A patient's hand holds a grip that rolls about the forearm's axis. This part carries the roll bearings ahead of the hand and slides under the forearm to suit its length. Datum: the roll axis, at the rear bearing's rear face.

- Two bearings, 10 × 22 × 6 mm, 19 mm over both, fitted from the front.
- Behind the head, the grip's crank rolls 75° each way. Its corners sweep a radius of 70.3 mm, back to 118 mm.
- Two screws in the crank are reached from below, 79 and 112.5 mm back.
- Roll stop: a 4 mm pin, 14.5 mm below the axis. Lock: an M10 × 1 plunger, 50 mm below.
- Slide: a channel 36.4 mm wide, 9.3 mm high and 90 mm long, its upper face 57 mm below the axis. An M6 clamp stud in its middle lies 199 to 309 mm back, over the settings.
- Angle sensor: its seat is held on the head's front by two M3 screws, 14 mm to each side of the axis.
- Cable plug: tied under the bar to two saddles, each on an M3 screw, 68 and 90 mm back. Plug and cable lie across the way to the crank's screws.
- Load: 100 N at the grip, 93 mm back.
- 200 a year.

The bearing axis must stay parallel to the slide, so I mill head, upright and tail from one piece of 6061. A bent plate would need its bore corrected afterwards.

The tail is 36 × 9 mm, an easy fit in the channel. Its slot of 6.6 mm for the stud gives 110 mm of setting, with engraved marks every 10 mm. At the longest setting 57 mm still lies in the channel. There 100 N bends the slotted section with 17 N m, about 43 MPa.

Under the hand the bar steps down 16 mm. Its top is then 73 mm below the axis, which clears the crank's sweep by 2.7 mm. Two 14 mm holes let a key through to the crank's screws, once the cable plug is taken off.

The head is 19.2 mm deep, with a thin lip at the rear that the bearings seat against. Stop pin and lock plunger sit in line below the roll axis. The head's sides are plain, as a blind hole there would take nothing and would hold dirt. I anodise the part, as hands and disinfectant touch it.

The model, in CadQuery:

```python
"""Wrist bracket."""

import cadquery as cq

FOREARM_SETTING = (-10, 100)
LENGTH_PITCH = 10
PITCH = {3: 0.5, 4: 0.7, 5: 0.8, 6: 1, 8: 1.25, 10: 1.5, 12: 1.75}
TAP_DRILL = {3: 2.5, 4: 3.3, 5: 4.2, 6: 5, 8: 6.8, 10: 8.5, 12: 10.2}
CLEARANCE = {3: 3.4, 4: 4.5, 5: 5.5, 6: 6.6, 8: 9}
BEARINGS = {6004: (20, 27, 42, 12), 6804: (20, 23.8, 32, 7), 6201: (12, 18.4, 32, 10), 6900: (10, 13.8, 22, 6), 608: (8, 12.5, 22, 7), 698: (8, 11.5, 19, 6)}
EDGE, LEAD = 1, 0.4  # outline edges further than EDGE below the axis are chamfered; LEAD is the chamfer, there and at the mouths of fits
PRESS, BOND = 0.02, 0.02  # taken off a dowel's hole; added to a bearing's seat for its retaining compound
END_PLAY = 0.2
TICK_W, TICK_DEPTH, TICK_L = 0.6, 0.3, 4
SEAT_BOLT = 14
HOOD_TIES = (-11, 11)
FOREARM_UNDER = -17
CUFF_X = 182
CUFF_BLOCK_T = 8
GIB_L = 90
GIB_OVER = 2
SLIDE_Z = FOREARM_UNDER - CUFF_BLOCK_T - GIB_OVER
WRIST_X, WRIST_Z, BRACKET_W, BRACKET_T, BRACKET_DROP, BRACKET_STEP, BRACKET_TAIL, WRIST_SPAN = 391, 30, 36, 9, 82, -123, -321, 19
WRIST_HEAD_T = WRIST_SPAN + END_PLAY
KEY_WAY_D, KEY_WAYS = 14, (-79, -112.5)  # through the bracket to the grip's screws
ROLL_STOP_R = 14.5
ROLL_LOCK_R = 50


def outline(corners):
    """A sketch through corners (u, v) or (u, v, radius)."""
    points = [corner[:2] for corner in corners]
    sketch = cq.Sketch().polygon(points + points[:1])
    for u, v, *radius in corners:
        if radius:
            sketch = sketch.reset().vertices(cq.selectors.NearestToPointSelector((u, v, 0))).fillet(radius[0])
    return sketch.reset()


def tick():
    """An engraved 90 degree line along y."""
    line = (
        cq.Workplane("XZ")
        .polyline([(-TICK_W / 2, 0), (0, -TICK_DEPTH), (TICK_W / 2, 0)])
        .close()
        .extrude(TICK_L / 2, both=True)
    )
    for y in (-TICK_L / 2, TICK_L / 2):
        end = cq.Solid.makeCone(0, TICK_W / 2, TICK_DEPTH, cq.Vector(0, y, -TICK_DEPTH), cq.Vector(0, 0, 1))
        line = line.union(cq.Workplane(obj=end))
    return line


def bracket_marks():
    return [CUFF_X + GIB_L / 2 - WRIST_X + 1 - setting for setting in range(FOREARM_SETTING[0], FOREARM_SETTING[1] + 1, LENGTH_PITCH)]


def seat_of(number):
    """The bore for a bearing that is bonded in it."""
    return BEARINGS[number][2] + BOND


half, low, high = BRACKET_W / 2, -BRACKET_DROP, SLIDE_Z - BRACKET_T - WRIST_Z
ramp, lip = BRACKET_STEP - (high - low), 1
side = [(BRACKET_TAIL, high, 2), (ramp - 4, high, 9), (BRACKET_STEP - 4, low, 12), (BRACKET_T, low, 12), (BRACKET_T, -32, 7), (WRIST_HEAD_T, -23, 3), (WRIST_HEAD_T, 0), (-lip, 0), (-lip, -half), (0, -half - 6, 7),
        (0, low + BRACKET_T, 6.5), (BRACKET_STEP, low + BRACKET_T, 9), (ramp, high + BRACKET_T, 12), (BRACKET_TAIL, high + BRACKET_T, 2)]

part = (
    cq.Workplane("XZ")
    .placeSketch(outline(side))
    .extrude(half, both=True)
    .faces("|Y")
    .edges()
    .filter(lambda edge: edge.Center().z < -EDGE)
    .chamfer(LEAD)
)

head = (
    cq.Workplane("YZ", origin=(-lip, 0, 0))
    .moveTo(-half, -half)
    .lineTo(half, -half)
    .lineTo(half, 0)
    .threePointArc((0, half), (-half, 0))
    .close()
    .extrude(WRIST_HEAD_T + lip)
)
part = part.union(head)

# bearing seat, its bolts and the roll stop's dowel
seat = seat_of(6900)
seat_bolts = [(-SEAT_BOLT, 0), (SEAT_BOLT, 0)]
part = (
    part.copyWorkplane(cq.Workplane("YZ", origin=(WRIST_HEAD_T, 0, 0)))
    .pushPoints([(0, 0)])
    .cskHole(seat, seat + 2 * LEAD, 90, WRIST_HEAD_T)
    .pushPoints([(0, 0)])
    .hole(BEARINGS[6900][2] - 3, WRIST_HEAD_T + lip)
    .pushPoints(seat_bolts)
    .hole(3, 7.5)
    .pushPoints(seat_bolts)
    .hole(TAP_DRILL[3], 7.5 + 2 * PITCH[3])  # drilled two pitches deeper
    .pushPoints([(0, -ROLL_STOP_R)])
    .hole(4 - PRESS, WRIST_HEAD_T + lip)
)

part = (
    part.copyWorkplane(cq.Workplane("YZ", origin=(BRACKET_T, 0, 0)))
    .pushPoints([(0, -ROLL_LOCK_R)])
    .hole(10, BRACKET_T)  # M10 x 1 plunger
)

# hood bolts and key ways
part = (
    part.copyWorkplane(cq.Workplane("XY", origin=(0, 0, low + BRACKET_T + 1)))
    .pushPoints([(KEY_WAYS[0] + x, 0) for x in HOOD_TIES])
    .hole(3, BRACKET_T + 1)
    .pushPoints([(x, 0) for x in KEY_WAYS])
    .hole(KEY_WAY_D, BRACKET_T + 1)
)

# length adjustment slot
start, end = 0.3 - FOREARM_SETTING[1], -0.3 - FOREARM_SETTING[0]
part = part.cut(
    cq.Workplane("XY", origin=(CUFF_X - WRIST_X, 0, high + BRACKET_T))
    .center((start + end) / 2, 0)
    .slot2D(end - start + CLEARANCE[6], CLEARANCE[6])
    .extrude(-BRACKET_T)
)

line = tick()
for x in bracket_marks():
    part = part.cut(line.translate((x, -10, SLIDE_Z - WRIST_Z)))

result = part
```
